Each rotor of a toy drone is driven through spur gears by a small motor. This part holds motor and rotor shaft at their centre distance. Datum: rotor axis, x outboard, z up.
- Motor: 8.5 x 20 mm, axis at x = -15.65, lower face at z = 0, pushed in from above with a 5.4 mm pinion already on its shaft. It warms in use.
- Two bushes, 4 mm outside and 2 mm long, outer faces at z = -2.1 and 16.3.
- Body shells clamp it between z = -1 and 0, by 1.4 mm screws at x = 16.3 and at x = -24, y = ±7. The lower shell has 2.95 mm recesses, 0.7 mm deep, round the latter two.
- A cap comes down over it from z = 8. Its 5.65 mm bore goes round the upper bush's support and must come to rest at z = 13.6.
- Rotor: two blades, 0.54 N of lift, 7.9 mN m, 70 turns a second in hover and up to 95; humid air.
- 400,000 a year.

What matters is that 15.65 mm stays 15.65 mm. I mould the part in glass-filled polypropylene, which is stiff and does not swell in humid air as nylon does. One mould half carries the pins for both the motor's seat and the tube's bore. Only the lower bush's seat is cored from the other side, so the halves must register closely.

The motor sits in a 7 mm high cup, bored 8.4 mm and slit on one side, so that it grips the can. A 6 mm hole in the cup's floor lets the pinion through and leaves a shoulder. The tube is 5.6 mm across and takes a bush in each end, 0.1 mm proud so that the bushes can be pressed to a gauge.

A 1 mm plate goes between the shells, with two 2.8 mm spigots for the recesses. Girders 0.9 mm thick and up to 6.2 mm deep tie the tube, past the cup, to the inboard screws. At 6.8 mm they should put the mast's first mode near 130 Hz. That clears the rotor's 95 turns a second, but its two blades also shake the mast twice a turn, at 140 Hz in hover, only 8% away. A girder's stiffness goes with the cube of its depth, and the mode with the root of the stiffness, so 6.2 mm should bring it to 130 x (6.2 / 6.8)^1.5 = 113 Hz, some 20% from both. The tube, the shaft and the shells give too, so it may fall less. All this is still to be tested: before the steel mould is cut, the girders must be trimmed, or the trial mould cut deeper, until the mode lies near 115 Hz on samples. A rib beside the tube ends at 13.6 mm as the cap's seat.

CAD program (build123d, mm):

```python
"""Motor carrier. Holds the motor and the two bushes at the gears' centre distance, and is clamped between the shells.
Its girders should put the mast's first mode near 115 Hz, untested: the rotor reaches 95 turns a second, and its two blades shake the mast at 140 Hz in hover."""

import math
from build123d import *

DRAFT = 0.6
UP, DOWN = 1, -1
SMALL_CLEAR_D = 1.6
TIP_SCREW = (16.3, 0)
NECK_SCREWS, NECK_SPIGOT_D = [(-24, 7), (-24, -7)], 2.8
CAP_SEAT = 13.6
MODULE = 0.4
PINION_TEETH = 11
GEAR_TEETH = 67
CENTRES = MODULE * (PINION_TEETH + GEAR_TEETH) / 2 + 0.05
MOTOR_D = 8.5
MOTOR_PRESS = 0.1
BUSH_D = 4
BUSH_L = 2
PLATE, CUP_H, TUBE_D, GIRDER_T, GIRDER_H = 1, 7, 5.6, 0.9, 6.2  # the girders' depth tunes the mast's first mode
TUBE_BOTTOM, TUBE_TOP = -2, 16.2
BUSH_PROUD = 0.1
STANDING = (Align.CENTER, Align.CENTER, Align.MIN)
CUT = Mode.SUBTRACT


def slope(degrees):
    return math.tan(math.radians(degrees))


def about(middle, width):
    return middle - width / 2, middle + width / 2


def rectangle(x, y, radius=0):
    with BuildSketch() as outline, Locations((sum(x) / 2, sum(y) / 2)):
        size = abs(x[1] - x[0]), abs(y[1] - y[0])
        RectangleRounded(*size, radius) if radius else Rectangle(*size)
    return outline.sketch


def polygon(*points):
    with BuildSketch() as outline:
        with BuildLine():
            Polyline(*points, close=True)
        make_face()
    return outline.sketch


def oblong(length, width, at=(0, 0), turn=0):
    with BuildSketch() as outline, Locations(at):
        SlotOverall(length, width, rotation=turn)
    return outline.sketch


def teardrop(outer, inner, between, grow=0):
    """Two circles and their tangents: one at the outline's origin, one further inboard."""
    outer, inner = outer + grow, inner + grow
    c = (inner - outer) / between
    s = math.sqrt(1 - c * c)
    with BuildSketch() as outline:
        with BuildLine():
            end = ThreePointArc((outer * c, -outer * s), (outer, 0), (outer * c, outer * s))
            tail = ThreePointArc((inner * c - between, inner * s), (-inner - between, 0), (inner * c - between, -inner * s))
            Line(end @ 1, tail @ 0)
            Line(tail @ 1, end @ 0)
        make_face()
    return outline.sketch


def prism(outline, start, end, draft=0, mode=Mode.ADD, plane=Plane.XY):
    """An extrusion that has its outline at start, and narrows toward end by its draft."""
    extrude(plane.offset(start) * outline, amount=abs(end - start), dir=plane.z_dir * math.copysign(1, end - start), taper=draft, mode=mode)


def block(x, y, z, draft=0, mode=Mode.ADD):
    prism(rectangle(x, y), *z, draft, mode)


def pillar(d, start, end, draft=0, mode=Mode.ADD, at=((0, 0),)):
    """Round posts or cored holes along z, d across at start, that widen toward end by their draft."""
    height = abs(end - start)
    radii = (d / 2, d / 2 + height * slope(draft))[:: 1 if end > start else -1]
    with Locations(*[(x, y, min(start, end)) for x, y in at]):
        Cone(*radii, height, align=STANDING, mode=mode) if draft else Cylinder(d / 2, height, align=STANDING, mode=mode)


def turned(*points, mode=Mode.ADD):
    """A body of revolution about z through points (radius, height)."""
    revolve(Plane.XZ * polygon(*points), Axis.Z, mode=mode)


def lead_in(d, z, way, at=((0, 0),), size=0.3):
    """A chamfer in the mouth of a hole that opens at z toward way."""
    pillar(d - 0.2, z - way * (size + 0.1), z + way * 0.05, 45, CUT, at)


motor, tail, cup = [(-CENTRES, 0)], NECK_SCREWS[0], MOTOR_D / 2 + 0.8
course = [(0, 2.35), (-CENTRES, cup - GIRDER_T / 2), (tail[0] + 2, tail[1] - 0.9)]
with BuildPart() as girders:  # from the tube past the cup to the neck screws
    prism(polygon(*[(x, y + GIRDER_T / 2) for x, y in course], *[(x, y - GIRDER_T / 2) for x, y in course[::-1]]), 0, GIRDER_H, 0.5)
    prism(polygon((-CENTRES, GIRDER_H + 0.2), (tail[0], 1.5), (tail[0], CUP_H)), -10, 10, mode=CUT, plane=Plane.XZ)
    mirror(about=Plane.XZ)
with BuildPart() as carrier:
    with BuildSketch(Plane.XY.offset(-PLATE)):
        add(teardrop(3.1, cup + 0.3, CENTRES))
        add(Pos(TIP_SCREW) * teardrop(1.75, 1.8, TIP_SCREW[0]))
        add(oblong(2 * tail[1] + 4, 4, (tail[0], 0), 90))
        add(polygon((tail[0], -tail[1] - 0.6), (-CENTRES, -cup - 0.2), (-CENTRES, cup + 0.2), (tail[0], tail[1] + 0.6)))
        add(rectangle((tail[0] - 3, tail[0] + 0.6), about(0, 2 * tail[1] - 4.4), 1), mode=CUT)
        add(rectangle((tail[0] - 2, tail[0] + 1), about(0, 2.5)))  # takes the gate
    extrude(amount=PLATE)
    add(girders.part)
    pillar(NECK_SPIGOT_D, -PLATE, -PLATE - 0.6, at=NECK_SCREWS)
    turned((0, TUBE_BOTTOM), (TUBE_D / 2, TUBE_BOTTOM), (TUBE_D / 2 + 0.1, 0), (TUBE_D / 2 - 0.05, TUBE_TOP - 0.2), (TUBE_D / 2 - 0.2, TUBE_TOP), (0, TUBE_TOP))
    pillar(2 * cup, CUP_H, 0, DRAFT, at=motor)
    block((-4, 0), about(0, 1.1), (0, CAP_SEAT), DRAFT)
    prism(polygon((0, 0), (TIP_SCREW[0] - 3, 0), (0, 4)), *about(0, GIRDER_T - 0.1), plane=Plane.XZ)
    pillar(MOTOR_D - MOTOR_PRESS, 0, CUP_H + 1, mode=CUT, at=motor)
    lead_in(MOTOR_D - MOTOR_PRESS, CUP_H, UP, motor)
    pillar(6, -2, 1, mode=CUT, at=motor)
    block((-CENTRES - 6, -CENTRES), about(0, 2.2), (0.5, CUP_H + 1), -2, CUT)
    pillar(3.35, TUBE_BOTTOM, TUBE_TOP, 0.5, CUT)
    for mouth, way in ((TUBE_BOTTOM, DOWN), (TUBE_TOP, UP)):
        pillar(BUSH_D - 0.04, mouth, mouth - way * (BUSH_L - BUSH_PROUD), mode=CUT)
        lead_in(BUSH_D - 0.04, mouth, way, size=0.15)
    pillar(SMALL_CLEAR_D, -3, 1, mode=CUT, at=[TIP_SCREW, *NECK_SCREWS])

result = carrier.part
```
